A coil spring presses a robot's front castor arm down from a fixed bridge. Each end of the spring needs something to keep it from wandering sideways; the sheet itself takes the thrust.

- Spring: 22 mm inside, 40 mm long as fitted, about 23 mm when the arm is fully up.
- The arm then leans 9.3 degrees to the bridge.
- Each seat is flat steel with an 8 mm hole on the spring's axis. The arm is 4 mm thick, the bridge 3 mm.
- Nothing may stick out on the far side of either sheet, as a castor plate lies against the arm.
- One design for both ends, 100 a year.

Only side force reaches this part, so a small PA12 button is enough, printed from powder and bonded into the sheet.

The head is 21 mm across, 0.5 mm clear of the coils all round, and 6 mm high, which covers the first coils. Two heads take 12 mm of the 23 mm left at full lift, so they cannot meet. A 2 mm chamfer on the top edge leads the spring on, and gives the coils room as the arm leans.

The peg is 7.7 mm in diameter, which leaves a glue gap in the 8 mm hole. It is 3 mm long: flush in the bridge and 1 mm short in the arm, so the same piece suits both.

The part in OpenSCAD (millimetres):

```openscad
// Spring pilot.

$fn = 96;

PIN_EDGE = 0.5;
PILOT_D = 21;
PILOT_H = 6;
PILOT_HOLE = 8;
PILOT_EDGE = 2;
BRIDGE_T = 3;

pilot_r = PILOT_D / 2;
pin_r = PILOT_HOLE / 2 - 0.15;

module pilot() {
    rotate_extrude()
        polygon([
            [0, -BRIDGE_T],
            [pin_r - PIN_EDGE, -BRIDGE_T],
            [pin_r, -BRIDGE_T + PIN_EDGE],
            [pin_r, 0],
            [pilot_r, 0],
            [pilot_r, PILOT_H - PILOT_EDGE],
            [pilot_r - PILOT_EDGE, PILOT_H],
            [0, PILOT_H]
        ]);
}

pilot();
```
